Twelve thin wires leave a hollow steel shaft through a slot, and the slot's edges must not cut them. Radii are from the shaft's axis.

- Shaft: 35 mm outside, 24 mm bore. Slot: 26 mm along the shaft, 10 mm wide, with round ends.
- A steel tube, 38 mm outside with a 1.4 mm wall, slides over the shaft. Its own slot, 29.6 × 17.6 mm, lies over the first, and the two should stay in line. A key in the shaft engages a notch at the tube's foot, with 0.05 mm of play a side, and keeps the tube from turning.
- Later a sleeve with a 38.6 mm bore goes over the tube and covers the long edges of the tube's slot.
- The wires are 1.1 mm thick and lie in two rows of six. Their plug, 14 × 5.5 mm, must pass endwise with the liner in place.
- Wires and shaft do not move against each other; the wires are only drawn through at assembly.
- Three to a machine, 180 a year.

What protects insulation here is a smooth, non-metallic lining through the whole wall. The shape is curved on two radii and has a collar, and 180 a year would not repay a mould, so it is printed in PA12 powder.

The neck measures 25.6 × 9.6 mm, 0.2 mm clear of the slot on every side, and reaches in to the shaft's bore, so no steel edge is left bare. With a 1 mm wall, the way through is 23.6 × 7.6 mm. Six wires side by side take 6.6 mm of that, and the 14 × 5.5 mm plug passes.

Outside, a flange of 29 × 17 mm lies on the shaft. It is 1.5 mm thick and ends flush with the 38 mm tube, so the sleeve slides over it and then keeps it from falling out. In the tube's slot the flange has 0.3 mm of play all round, and the neck has 0.2 mm in the shaft's. The key has only 0.05 mm a side, so it is the key that holds both slots in line, and the tube never bears on the liner.

CAD program (FreeCAD, mm):

```python
"""Slot liner. Z is the shaft's axis; the slot faces +y, with its middle at z = 101. The flange lies on the shaft, flush in the tube, and the sleeve keeps it there."""

import FreeCAD as App
import Part
from FreeCAD import Vector

PITCH = 190
CORE_D = 35
CORE_BORE = 24
TUBE_D = 38
SLOT_Z, SLOT_L, SLOT_W = 101, 26, 10  # way of the wires out of the shaft
LINER_WALL, LINER_PLAY, LINER_FLANGE = 1, 0.2, (29, 17)  # covers that slot's edges


def washer(d, bore, t):
    return Part.makeCylinder(d / 2, t).cut(Part.makeCylinder(bore / 2, t))


def slot_outline(length, width):
    y, r = TUBE_D, width / 2  # well outside the tube
    low, high = SLOT_Z - length / 2, SLOT_Z + length / 2
    a, b = Vector(r, y, low + r), Vector(r, y, high - r)
    c, d = Vector(-r, y, high - r), Vector(-r, y, low + r)
    edges = [
        Part.LineSegment(a, b).toShape(),
        Part.Arc(b, Vector(0, y, high), c).toShape(),
        Part.LineSegment(c, d).toShape(),
        Part.Arc(d, Vector(0, y, low), a).toShape(),
    ]
    return Part.Face(Part.Wire(edges))


body_size, way_size = ([size - 2 * inset for size in (SLOT_L, SLOT_W)] for inset in (LINER_PLAY, LINER_PLAY + LINER_WALL))
inward = Vector(0, -TUBE_D, 0)
flange, neck, way = (slot_outline(*size).extrude(inward) for size in (LINER_FLANGE, body_size, way_size))

part = flange.cut(Part.makeCylinder(CORE_D / 2, PITCH))
part = part.fuse(neck)
part = part.common(washer(TUBE_D, CORE_BORE, PITCH))
part = part.cut(way)

result = part.removeSplitter()
Part.show(result)
```
